Through this shaft the rear unit of a tandem piston pump takes up to 870 Nm at 1,800 rpm, and a pilot gear pump behind it some 6 Nm. From the middle of the coupling to the front shaft, its mates are the coupling's spline (14 teeth, module 2.5, 20 degrees) as far as 38.5 mm, needle rollers for a 40 mm journal at 40 to 76, the splines (17 such teeth) of the cylinder block at 172 to 198 and a spherical bush up to 207, a roller bearing of 50 mm bore at 265 to 292 with a snap ring behind it, and the gear's 7.8 mm tang from 290, in a room that ends at 301. Pistons push sideways with 29 kN at 185 mm, and the cylinder block, 41.5 mm inside its spline, slides on from the coupling's end; 1,500 a year, in mineral oil.

Bending decides here. With 29 kN between bearings centred at 58 and 278.5 mm, spread over the block's 26 mm spline, the moment is about 1,480 Nm, or 230 MPa at the 40.25 mm spline root. A thicker shaft isn't possible, because the journal must pass the block's 41.5 mm opening.

So the strength comes from the steel and the shape. 20MnCr5 is turned, hobbed and case-hardened. The hard skin also lets the needle rollers run directly on the ground journal. Behind the block's spline the hob runs out into a 39.8 mm neck with R8 at both ends, since a sharp corner there would start a crack.

Torsional stress is highest in the 32.5 mm neck beside the coupling's spline: 16 x 876 Nm / (π x 32.5³) is 130 MPa. Where this neck meets the journal's face at 39 mm, the full torque would start a crack in a sharp corner, so the corner has a radius of 0.6 mm. The stress there still peaks at about double, some 260 MPa, which the case-hardened steel bears. The coupling can float along its spline up to that face, where the radius reaches 33.7 mm diameter, inside the coupling's 33.9 mm opening. A radius of 1 mm would reach 34.5 mm, and the coupling's edge would bear on it.

Behind the snap ring's groove 4.85 mm of full diameter remains to hold the ring. An 8 mm slot in the end drives the gear's tang.

The part in CadQuery (millimetres):

```python
"""Rear shaft."""

from math import acos, cos, degrees, pi, radians, sin, tan
import cadquery as cq


class Teeth:
    def __init__(self, count, tip_d, shift):
        self.count = count
        self.tip_d = tip_d
        self.shift = shift


MODULE = 2.5
PRESSURE_ANGLE = 20
BACKLASH = 0.1
SPLINE = Teeth(17, 47, 0.8)
COUPLING_SPLINE = Teeth(14, 39.5, 0.8)
BEARING_X = 265
BEARING_BORE = 50
BEARING_WIDTH = 27
NEEDLE_X = 40
JOURNAL_D = 40
CLIP_X = BEARING_X + BEARING_WIDTH
COLLAR_X = CLIP_X + 7  # DIN 471 asks for 4.5 behind the groove
PIVOT_X = 185
TANG = 8


def polar(r, angle):
    return r * cos(radians(angle)), r * sin(radians(angle))


def plain(d, start, end):
    return [(d, start), (d, end)]


def hollowed(r, before, here, after):
    """Start, middle and end of the radius in an inside corner of a turned outline."""
    before, here, after = (cq.Vector(d / 2, z) for d, z in (before, here, after))
    back, onward = (before - here).normalized(), (after - here).normalized()
    half = acos(back.dot(onward)) / 2
    middle = here + (back + onward).normalized() * (r / sin(half) - r)
    return [(p.x, p.y) for p in (here + back * (r / tan(half)), middle, here + onward * (r / tan(half)))]


def flank(teeth):
    """One involute flank from root to tip, as (radius, degrees from the tooth's middle)."""
    pitch_r, angle = MODULE * teeth.count / 2, radians(PRESSURE_ANGLE)
    base_r, root_r = pitch_r * cos(angle), pitch_r + MODULE * (teeth.shift - 1.25)
    thick = MODULE * (pi / 2 + 2 * teeth.shift * tan(angle)) - BACKLASH

    def half_angle(r):
        roll = acos(base_r / r)
        return degrees(thick / 2 / pitch_r + tan(angle) - angle - tan(roll) + roll)

    foot_r, tip_r = root_r + 0.25 * MODULE, teeth.tip_d / 2
    involute = [(r, half_angle(r)) for r in (foot_r, (foot_r + tip_r) / 2, tip_r)]
    return [(root_r, half_angle(foot_r) + degrees(0.2 * MODULE / root_r)), *involute]


def hob(teeth, start, end):
    """The gaps between the teeth."""
    step = 360 / teeth.count
    left = [polar(r, a) for r, a in flank(teeth)]
    right = [polar(r, step - a) for r, a in flank(teeth)]
    gap = (
        cq.Workplane("XY", origin=(0, 0, start))
        .moveTo(*left[1])
        .lineTo(*left[0])
        .lineTo(*right[0])
        .lineTo(*right[1])
        .threePointArc(right[2], right[3])
        .lineTo(*polar(teeth.tip_d / 2 + MODULE, step / 2))
        .lineTo(*left[3])
        .threePointArc(left[2], left[1])
        .close()
        .extrude(end - start)
        .val()
    )
    return cq.Workplane("XY").polarArray(0, 0, 360, teeth.count).eachpoint(lambda loc: gap.moved(loc))


COUPLING_SPAN = (1, 22)
CYLINDER_SPAN = (100, PIVOT_X + 22)
WAIST_D = 52
RUNOUT_D, RUNOUT_R = 39.8, 8
RUNOUT = [(SPLINE.tip_d, CYLINDER_SPAN[1]), *plain(RUNOUT_D, 210.6, 220), (WAIST_D, 232)]
CLIP_GROOVE = (47, CLIP_X, CLIP_X + 2.15)  # DIN 471
NECK_R = 0.6  # stays inside the coupling's 33.9 opening when that floats up to the journal's face
NECK = [*plain(32.5, COUPLING_SPAN[1] + 2.5, NEEDLE_X - 1), (JOURNAL_D - 2, NEEDLE_X - 1)]
COUPLING_END = (
    [(COUPLING_SPLINE.tip_d - 2, COUPLING_SPAN[0])]
    + plain(COUPLING_SPLINE.tip_d, COUPLING_SPAN[0] + 1, COUPLING_SPAN[1] - 1)
    + NECK[:1]
)
FRONT = (
    NECK[2:]
    + plain(JOURNAL_D - 0.04, NEEDLE_X, 96.5)
    + plain(SPLINE.tip_d, *CYLINDER_SPAN)
)
REAR = (
    plain(WAIST_D, 232, 258)
    + [(56, 260)]
    + plain(60, 260, BEARING_X)
    + plain(BEARING_BORE + 0.01, BEARING_X, CLIP_GROOVE[1])
    + plain(*CLIP_GROOVE)
    + plain(BEARING_BORE + 0.01, CLIP_GROOVE[2], COLLAR_X)
    + [(49, COLLAR_X + 0.5)]
)
REAR_SPLINES = [
    (COUPLING_SPLINE, 0, COUPLING_SPAN[1] + 2.5),
    (SPLINE, CYLINDER_SPAN[0] - 4, CYLINDER_SPAN[1] + 5.5),
]

neck = hollowed(NECK_R, *NECK)
first = hollowed(RUNOUT_R, *RUNOUT[:3])
second = hollowed(RUNOUT_R, *RUNOUT[1:])

section = cq.Workplane("XZ").moveTo(0, COUPLING_END[0][1])
for d, z in COUPLING_END:
    section = section.lineTo(d / 2, z)
section = section.lineTo(*neck[0]).threePointArc(neck[1], neck[2])
for d, z in FRONT:
    section = section.lineTo(d / 2, z)
section = (
    section.lineTo(*first[0])
    .threePointArc(first[1], first[2])
    .lineTo(*second[0])
    .threePointArc(second[1], second[2])
)
for d, z in REAR:
    section = section.lineTo(d / 2, z)
shaft = section.lineTo(0, REAR[-1][1]).close().revolve(360, (0, 0, 0), (0, 1, 0))

for spline in REAR_SPLINES:
    shaft = shaft.cut(hob(*spline))

tang_slot = (
    cq.Workplane("XY", origin=(0, 0, COLLAR_X - 10))
    .rect(26, TANG)
    .extrude(20)
    .edges("|Z")
    .fillet(3.5)
)

result = shaft.cut(tang_slot)
```
